This part closes the front of a peristaltic pump and carries the rotor's outer end. The origin is on the rotor's axis at the part's inner face, x to the right, y up. It holds a 10 x 26 x 8 mm ball bearing at the origin; a 6 x 14 mm latch pin at (-40, 40.55), 6 mm proud inward; and an upright 8 x 7 x 40 mm key centred on (-18, 42), 3 mm proud, which guides the lid. Two cross bars meet it with M4 end threads at (-49, 1), (-39, 1), (45, 5) and (39, -22). A forced latch can load the pin with 2 kN. The cover slides up over the part; inside it spans x = ±58 and y up to 72, with 43 mm corner radii, and its end is 12.3 mm from the inner face. Splashes occur; 40 a year.

Bearing, pin and key must agree in position, so all three seats are milled from the inner face in one clamping. The material is 12 mm 6061 plate, anodised, which just fits the 12.3 mm under the cover.

The bearing's seat is 8 mm deep, followed by a 21 mm relief 1 mm deep that frees the inner ring and the shaft's end. The remaining 3 mm stays closed, so splashes can't enter from the front.

The latch pin is the hard-loaded piece. It is pressed 8 mm deep, with 4 mm of metal behind it. 2 kN over that seat is about 44 MPa on average, and several times that at the mouth, so I use the depth there is. The key sits in a rounded slot 4 mm deep.

The four screw heads are sunk 5 mm, below the outer face. The outline follows the cover 0.3 mm inside it, so the cover slides past freely.

The part in OpenSCAD (millimetres):

```openscad
// Front cheek.

$fn = 96;
eps = 0.01;

CLEAR = 4.5;  // M4
HEAD_ROOM = 8;
LEAD_IN = 0.5;
PRESS = 0.03;
PLAY = 0.05;
COVER_GAP = 0.3;
BEARING = [10, 26, 8, 15.1];  // 6000: bore, outside, width, inner ring
SHEET = 2;
PUMP_V = 60;
PUMP_TOP = 74;
PUMP_BOTTOM = -36;
PUMP_R = 45;
FRONT_CHEEK_T = 12;
LEVER_PIVOT = [-40, 42];
LID_KEY_V = -18;
LID_KEY_W = 42;
LID_KEY = [8, 7, 40];  // DIN 6885
LID_KEY_SEAT = 4;
CAM_THROW = 3.5;
HOOK_R = 8;
CATCH_D = 6;
CATCH_L = 14;
CATCH_PROUD = 6;
CATCH = [LEVER_PIVOT[0], LEVER_PIVOT[1] + CAM_THROW + CATCH_D / 2 - HOOK_R + PLAY];
INLET_BAR_SCREWS = [[-49, 1], [-39, 1]];
OUTLET_BAR_SCREWS = [[45, 5], [39, -22]];

// A hole up from the face at z = 0.
module drill(d, depth) {
    translate([0, 0, -eps])
        cylinder(h = depth + eps, d = d);
}

module seat(d, depth, lead = LEAD_IN) {
    drill(d, depth);
    translate([0, 0, -eps])
        cylinder(h = lead + 2 * eps, r1 = d / 2 + lead + eps, r2 = d / 2 - eps);
}

// A screw hole through a plate of thickness t, with its head sunk in the top.
module counterbore(t, depth) {
    translate([0, 0, -eps])
        cylinder(h = t + 2 * eps, d = CLEAR);
    translate([0, 0, t - depth])
        cylinder(h = depth + eps, d = HEAD_ROOM);
}

module cheek_outline() {
    v = PUMP_V - SHEET - COVER_GAP;
    top = PUMP_TOP - SHEET - COVER_GAP;
    r = PUMP_R - SHEET - COVER_GAP;
    bottom_r = 3;
    hull()
        for (side = [-1, 1]) {
            translate([side * (v - bottom_r), PUMP_BOTTOM + 2 + bottom_r])
                circle(bottom_r);
            translate([side * (v - r), top - r])
                circle(r, $fn = 240);
        }
}

module key_slot() {
    half = (LID_KEY[0] - PRESS) / 2;
    reach = (LID_KEY[2] - PRESS) / 2;
    translate([LID_KEY_V, LID_KEY_W, -eps])
        linear_extrude(LID_KEY_SEAT + eps)
            hull()
                for (end = [-1, 1])
                    translate([0, end * (reach - half)])
                        circle(half);
}

// The plate with its pin seat, key slot and screw holes; the face at z = 0 looks at the rotor.
module cheek(t) {
    difference() {
        linear_extrude(t)
            cheek_outline();
        translate(CATCH)
            seat(CATCH_D, CATCH_L - CATCH_PROUD);
        key_slot();
        for (p = concat(INLET_BAR_SCREWS, OUTLET_BAR_SCREWS))
            translate(p)
                counterbore(t, t - 7);
    }
}

difference() {
    cheek(FRONT_CHEEK_T);
    seat(BEARING[1] - 0.02, BEARING[2]);
    drill(21, BEARING[2] + 1);
}
```
